- Rear panel of a TV console. It closes the bays, lets cables out and keeps the case square.
- Datum: centre of the case, seen from behind.
- It sits in a rebate 1,484 mm wide and 539 mm high, with a 16 mm wide seat all round. The rebate's depth is cut to suit the panel.
- A 24 mm shelf edge touches it, centred 20.5 mm above datum.
- Upper bays: centred at 0 and ±473 mm, from 32.5 to 253.5 mm above datum. Lower bay: centred 473 mm to the left, from 227.5 mm below datum to 8.5 mm above. Each must pass a 40 mm plug.
- Two anti-tip straps: 4 mm screws pass through into the top, at ±360 mm and 261.5 mm above datum.
- Load: 200 N sideways on the case.
- Homes at 30 to 65% humidity; dark inside; 300 a year.

To hold the case square, the panel must itself stay square and keep its size. MDF does that in both directions, where solid wood would swell across its grain. A 6 mm sheet is sawn to 1,483 × 538 mm, 0.5 mm clear on each side of the rebate, and painted black.

There are 24 countersunk holes for 3 mm screws: eight along the top, eight along the bottom, two at each side and four into the shelf. A 200 N sideways push shared by the eight top screws is 25 N each. The edge holes lie in the middle of the seat's width.

Each open bay has a 50 mm cable hole, which passes a 40 mm plug with room to tilt it. Two 4.5 mm holes let the strap screws through, so that these grip the solid top and not the sheet.

The part in FreeCAD (millimetres):

```python
"""Back."""

import FreeCAD as App
import Part
from FreeCAD import Vector

WIDTH = 1500
HEIGHT = 800
LEG = 245
T = 24
SLIDE = 0.5
CASE_H, CASE_Z = HEIGHT - LEG, (HEIGHT + LEG) / 2
INNER_W, INNER_H = WIDTH - 2 * T, CASE_H - 2 * T
FLOOR_Z, CEILING_Z = LEG + T, HEIGHT - T
BORDER = 26
DIVIDER = 19
SHELF_Z = 531  # underside
SHEET = 6  # back, liners, bay floor and drawer bottom
OPEN_X = INNER_W / 2 - BORDER
BAY = (2 * OPEN_X - 2 * DIVIDER) / 3
DIVIDER_X = (BAY + DIVIDER) / 2
UPPER_Z, LOWER_Z = (CEILING_Z + SHELF_Z + T) / 2, (SHELF_Z + FLOOR_Z) / 2
CLEAR = {3: 3.5, 4: 4.5}
SINK = {3: 6, 4: 8}
REBATE, CABLE_D = 16, 50
BACK_W, BACK_H = INNER_W + 2 * (REBATE - SLIDE), INNER_H + 2 * (REBATE - SLIDE)
LONG_SCREWS = [180 * (i - 3.5) for i in range(8)]
SHELF_SCREWS = [LONG_SCREWS[i] for i in (0, 2, 5, 7)]
SIDE_SCREWS = [-130, 130]
BACK_SCREWS = [
    *[(x, s * (INNER_H + REBATE) / 2) for s in (-1, 1) for x in LONG_SCREWS],
    *[(s * (INNER_W + REBATE) / 2, z) for s in (-1, 1) for z in SIDE_SCREWS],
    *[(x, SHELF_Z + T / 2 - CASE_Z) for x in SHELF_SCREWS],
]
CABLE_HOLES = [(i * 2 * DIVIDER_X, UPPER_Z - CASE_Z) for i in (-1, 0, 1)] + [(-2 * DIVIDER_X, LOWER_Z - CASE_Z)]  # seen from behind
STRAP_XS = [-360, 360]
STRAP_Z = CEILING_Z + REBATE / 2
STRAP_HOLES = [(x, STRAP_Z - CASE_Z) for x in STRAP_XS]

back = Part.makeBox(BACK_W, BACK_H, SHEET, Vector(-BACK_W / 2, -BACK_H / 2, 0))

holes = []
for points, diameter in ((BACK_SCREWS, CLEAR[3]), (STRAP_HOLES, CLEAR[4]), (CABLE_HOLES, CABLE_D)):
    for x, y in points:
        holes.append(Part.makeCylinder(diameter / 2, SHEET, Vector(x, y, 0)))

# 90 degree countersinks
sink_r = SINK[3] / 2
for x, y in BACK_SCREWS:
    holes.append(Part.makeCone(0, sink_r, sink_r, Vector(x, y, SHEET - sink_r)))

back = back.cut(holes)

result = back
Part.show(result)
```
